Needed: the rear end wall of a hollow steel support that carries a robot's beam. It stands between two side plates 124 mm apart, on a sole plate, and reaches the beam's underside 247 mm above the sole's top. Six M12 cap screws hold the sole down from inside the support, 28, 80 and 185 mm forward of the rear face and 32 mm to each side of the middle. They must be placed and tightened by hand after the support is closed. The support sees up to 700 N m of twist. Yearly number: 200.

The wall has two jobs that pull against each other: it keeps the support's end square, and it must let a hand and a key through.

It is a laser-cut plate of S235, 124 x 247 x 8 mm, welded in. The opening is 90 mm wide and 140 mm high, centred 100 mm above the sole. The screw heads span 64 + 18 = 82 mm, so both rows lie within the opening's width.

What remains is a closed frame: 17 mm at each side, 30 mm below and 77 mm above. The sides are the narrowest part, and the side plates welded to them back them up. The opening's corners have a 20 mm radius, because a sharp corner in a twisted frame would crack first.

CAD program (OpenSCAD, mm):

```openscad
// Support back.

$fn = 96;
eps = 0.01;

base_t = 20;
pedestal_h = 116;
base_seat = 1;
pedestal_top = base_t - base_seat + pedestal_h;
support_gap = 124;
support_t = 8;
sole_t = 18;
hand_hole_z = 100;
hand_hole = [90, 140, 20];  // the way to the pedestal screws: width, height, corner radius
beam_h = 80;
beam_top = 480;
beam_bottom = beam_top - beam_h;
support_h = beam_bottom - pedestal_top;

module rounded_rectangle(w, h, r) {
    offset(r = r)
        square([w - 2 * r, h - 2 * r], center = true);
}

difference() {
    translate([-support_gap / 2, -support_t, 0])
        cube([support_gap, support_t, support_h - sole_t]);

    translate([0, eps, hand_hole_z])
        rotate([90, 0, 0])
            linear_extrude(height = support_t + 2 * eps)
                rounded_rectangle(hand_hole[0], hand_hole[1], hand_hole[2]);
}
```
